Each ball unit is held on a 3 mm deck by one threaded fastener, which must stay in the unit's base before fitting, must not turn there while its 1/4-20 nut is tightened to 5 N m from below, and should lead the unit into its hole. With the deck's top as datum, the base's floor is 1.5 mm thick with a 6.6 mm square hole, the deck hole is 9.1 mm round, the nut is 6 mm high, and the deck's folded edges hang down 25.4 mm, below which nothing may stick out. Above the floor, a drained cup comes down to 4.8 mm and needs 1.5 mm free beneath it; 40,000 a year are needed.

A low head, a square neck and a thread in one small piece, 40,000 times a year, point to cold heading. C10C wire flows well into that shape, and the thread is rolled before zinc plating.

The room above the floor is 4.8 − 1.5 − 1.5 = 1.8 mm, so the head is 1.7 mm high and 12.7 mm across. The neck is 6.35 mm square, with blunt corners 8.6 mm across, and is keyed by the base's hole.

Below the base the neck's corners are staked into a cone, 8.6 mm wide at the top and 1 mm high. It is wider than the 6.6 mm hole, so the stud stays in, and its taper leads into the 9.1 mm deck hole.

The thread starts 2.8 mm below the deck's top, just inside the 3 mm sheet, so the nut can clamp. The end is at 17.5 mm, well above the folded edges. 5 N m pulls about 3.9 kN, or 190 MPa in the thread.

The model, in build123d:

```python
"""Stud. The head bears on z = 0, the top of the base's floor, 1.5 mm above the deck's top. Staking spreads the neck's corners into a cone under the base."""

from build123d import *

BASE_T = 1.5
STUD_D = 6.35
STUD_PITCH = 1.27
STUD_L = 17.5  # below the deck's top
STUD_BLANK = 5.5  # before the thread is rolled
STUD_NECK = 3
STUD_CORNERS = 8.6  # across the neck's blunt corners
STUD_STAKE = 1  # height of the staked cone, which also leads the unit into its hole
STUD_HEAD = (12.7, 1.7)
STUD_EDGE = 0.5
STUD_THREAD = (-STUD_L - BASE_T, -STUD_NECK - STUD_PITCH)  # from and to, under the head
UP = (Align.CENTER, Align.CENTER, Align.MIN)
DOWN = (Align.CENTER, Align.CENTER, Align.MAX)
staked = True

with BuildPart() as stud:
    Cylinder(STUD_HEAD[0] / 2, STUD_HEAD[1], align=UP)
    chamfer(stud.edges().sort_by(Axis.Z)[-1], STUD_EDGE)
    with BuildSketch():
        Rectangle(STUD_D, STUD_D)
        Circle(STUD_CORNERS / 2, mode=Mode.INTERSECT)
    extrude(amount=-BASE_T if staked else -STUD_NECK)
    if staked:
        with Locations((0, 0, -BASE_T)):
            Cone(STUD_D / 2, STUD_CORNERS / 2, STUD_STAKE, align=DOWN)
            Cylinder(STUD_D / 2, STUD_NECK - BASE_T, align=DOWN)
    Cylinder(STUD_BLANK / 2, -STUD_THREAD[1], align=DOWN)
    with Locations((0, 0, STUD_THREAD[0])):
        Cylinder(STUD_D / 2, STUD_THREAD[1] - STUD_THREAD[0], align=UP)
    chamfer(stud.edges().sort_by(Axis.Z)[0], STUD_EDGE)

result = stud.part
```
